Guide rollers steer a cart's wheel housing along the rail. They hang on a welded bracket at each end of the housing, and this part is the bracket's back, which bolts to the housing.

Datum: the wheel's axis height, on the housing's middle.

- Housing end: 200 mm wide, from 87 mm below to 122 mm above the datum. It has four M10 threads at x ±62, at heights −12 and 46. Bolts come with 20 mm washers.
- A shelf for the rollers, 200 mm wide and 9.5 mm thick, is welded on with its underside at −87. Two gussets, 6.4 mm thick, brace it at the outer edges.
- The rollers touch the rail at −113. The rail's flank is only 10 mm high, so the bracket must shift 5 mm up or down as wheels wear.
- Side force at the rollers: 1.4 kN.
- Wet and dusty floor nearby.
- 320 a year.

The bracket has to be set in height and then hold by friction. Two upright slots, 11 mm wide, do both. Each serves the two bolts on its side, and with 68 mm between its end centres it adds 5 mm of travel each way to the bolts' 58 mm spacing. 

The side force acts 130 mm below the bolts' centre and twists the plate with 182 N m. Shared by four bolts at 68 mm radius, with the direct force added, that is about 1 kN per bolt. An M10 bolt clamped to 25 kN holds about 3 kN at a friction of 0.12.

The plate is laser cut from 6.4 mm S235. It is 200 mm wide like the housing and 185 mm high, from the shelf's underside up, so the gussets get a long weld. The washers clear them by 21 mm.

CAD program (OpenSCAD, mm):

```openscad
// Bracket plate, drawn lying flat: y is the height from the wheel's axis, z the thickness.

$fn = 96;

T_BRACKET = 6.35;
CLEAR_10 = 11;
HOUSE_W = 200;
HOUSE_BELOW = 87;
BRACKET_H = 185;
// the bracket's slots let it rise or sink by BRACKET_LIFT
BOLT_X = 62;
BOLT_Z = 17;
BOLT_SPAN = 58;
BRACKET_LIFT = 5;

// Upright slot, centred on the origin
module slot(span, d) {
    hull()
        for (y = [-span / 2, span / 2])
            translate([0, y])
                circle(d = d);
}

linear_extrude(height = T_BRACKET)
    difference() {
        translate([-HOUSE_W / 2, -HOUSE_BELOW])
            square([HOUSE_W, BRACKET_H]);
        for (x = [-BOLT_X, BOLT_X])
            translate([x, BOLT_Z])
                slot(BOLT_SPAN + 2 * BRACKET_LIFT, CLEAR_10);
    }
```
